Soften a stop. A metal bar, 570 long and 50 high, rises at the edge of a conveyor deck, and loads can run against its inner face: up to 250 kg at 0.2 m/s, with a flat side wider than the bar. The bar's raised position is 20 below to 30 above the rollers' tops.

The bar slides up and down past a fixed sheet guard, 11.5 mm from that inner face. It drops 40 from its raised position, and the guard's top edge is 15 below the rollers' tops. Your piece moves with the bar, must never rub on the guard, and must give no edge that could shear a finger against it. The bar's face is plain, with no holes to use. Dry, clean hall. 50 a year; expect service to replace it when worn.

The blow is 0.5 × 250 × 0.2² = 5 J. A strip 8 mm thick that yields 5 mm takes this at a mean force of 1,000 N. The load touches only the upper 30 mm, above the rollers, over the full 570: that is 0.06 N/mm², a pressure that suits a soft cellular polyurethane. Solid rubber would barely compress.

Eight millimetres also leaves 3.5 mm to the guard, so the strip runs free.

A strip only as high as the load's contact would be cheaper, but its lower edge would travel past the guard like a blade. So the foam covers the whole face, 570 × 50, and the moving side stays one smooth surface. Its lower edge is still 5 mm below the guard's top when the bar is up, and its upper edge 5 mm above it when the bar is down, so neither passes the guard's edge.

It is a plain rectangle cut from sheet and glued on. No die is worth making for 50 a year, and a worn strip can be peeled off and replaced.

CAD program (build123d, mm):

```python
"""Stop buffer. Cellular polyurethane over the bar's whole inner face, so that it has no edge to shear with"""

from build123d import *

STOP_H = 50
STOP_L = 570
STOP_BUFFER_T = 8
ADD = Mode.ADD


def span(u0, u1, v0, v1, r=0, mode=ADD):
    """In a sketch: a rectangle between two corners."""
    boxes([((u0 + u1) / 2, (v0 + v1) / 2)], abs(u1 - u0), abs(v1 - v0), r, mode)


def boxes(spots, w, h, r=0, mode=ADD):
    with Locations(*spots):
        RectangleRounded(w, h, r, mode=mode) if r else Rectangle(w, h, mode=mode)


def block(x0, x1, y0, y1, z0, z1, r=0, mode=ADD):
    with BuildSketch(Plane.XY.offset(z0)) as outline:
        span(x0, x1, y0, y1, r)
    extrude(outline.sketch, amount=z1 - z0, dir=(0, 0, 1), mode=mode)


def slab(w, h, z0, z1, r=0, mode=ADD):
    block(-w / 2, w / 2, -h / 2, h / 2, z0, z1, r, mode)


with BuildPart() as buffer:
    slab(STOP_L, STOP_H, 0, STOP_BUFFER_T)

result = buffer.part
```
